A boom with screens is swung by hand and must stay where it is left. A friction brake in the bore of its bearing does that, and this is the half of it that doesn't turn with the boom.

All positions are from the swing axis.

- Below: a friction ring, 76 mm outside and 50 mm inside, which turns with the boom.
- Above: disc springs press with 2.9 kN on a ring about 23 mm in diameter.
- Two 8 mm pins, 30 mm either side of the axis, slide in the fixed carriage, 25 mm above the friction ring, and stop the plate from turning. The plate has to hold them, with their lower ends 1 mm above the friction ring.
- Brake torque 37 N m.
- Room: an 80 mm bore, and 11.5 mm along the axis.
- The boom may stand still for days in a room that is wiped down daily, and must then move off without sticking.
- 100 a year.

A plate that rusts under its lining would stick after a few idle days, so the material is stainless steel 304. Stainless steel 420 resists rust well only when it is hardened, and nothing here hardens it. 304 needs no hardening and, with a yield strength of at least 190 MPa, also stands the stresses below. The shape is a plain disc: turned from bar, then drilled and reamed in a jig for the pins.

The diameter of 76 mm matches the friction ring and leaves 2 mm in the bore. The two pin holes open on the lining and take 100 mm² off its 2,570, so the pressure there is 2,900/2,470 mm² = 1.2 MPa.

The thickness is 10 mm. The springs press near the middle while the lining carries farther out. Across the line of the two pin holes that bends the disc with 1,450 N x (21.1 - 7.5) mm, on 60 x 10²/6 mm³: 20 MPa, so the face stays flat on the lining.

The same thickness gives the pins a firm seat. Each one takes 37/0.06 = 617 N in the carriage, about 21 mm above the middle of its seat. Over 9 mm of pressed length that makes 617/(8 x 9) + 6 x 617 x 21/(8 x 9²) = 129 MPa at the hole's edge, which this steel stands. The holes go right through.

The model, in build123d:

```python
"""Brake plate, of stainless steel 304. Rubs on the lining; its two dowels slide in the carriage, and keep it from turning."""

import math
from build123d import *

DOWN = (0, 0, -1)


def polar(radius, angle):
    return radius * math.cos(math.radians(angle)), radius * math.sin(math.radians(angle))


def circle(diameter, count, first=0):
    return [polar(diameter / 2, first + 360 * k / count) for k in range(count)]


def at_z(z, spots):
    return [(x, y, z) for x, y in spots]


DOWEL = (8, 32)
BRAKE_LINING = (76, 50, 3)
BRAKE_PLATE_T = 10
BRAKE_DOWELS = circle(60, 2)
BELOW, ABOVE = (Align.CENTER, Align.CENTER, Align.MAX), (Align.CENTER, Align.CENTER, Align.MIN)


def facing(point, out, across=None):
    return Location(Plane(point, x_dir=across, z_dir=out))


def holes(points, out, diameter, depth):
    with Locations(*[facing(point, out) for point in points]):
        Cylinder(diameter / 2, depth, align=BELOW, mode=Mode.SUBTRACT)


with BuildPart() as plate:
    Cylinder(BRAKE_LINING[0] / 2, BRAKE_PLATE_T, align=ABOVE)
    holes(at_z(0, BRAKE_DOWELS), DOWN, DOWEL[0], BRAKE_PLATE_T)

result = plate.part
```
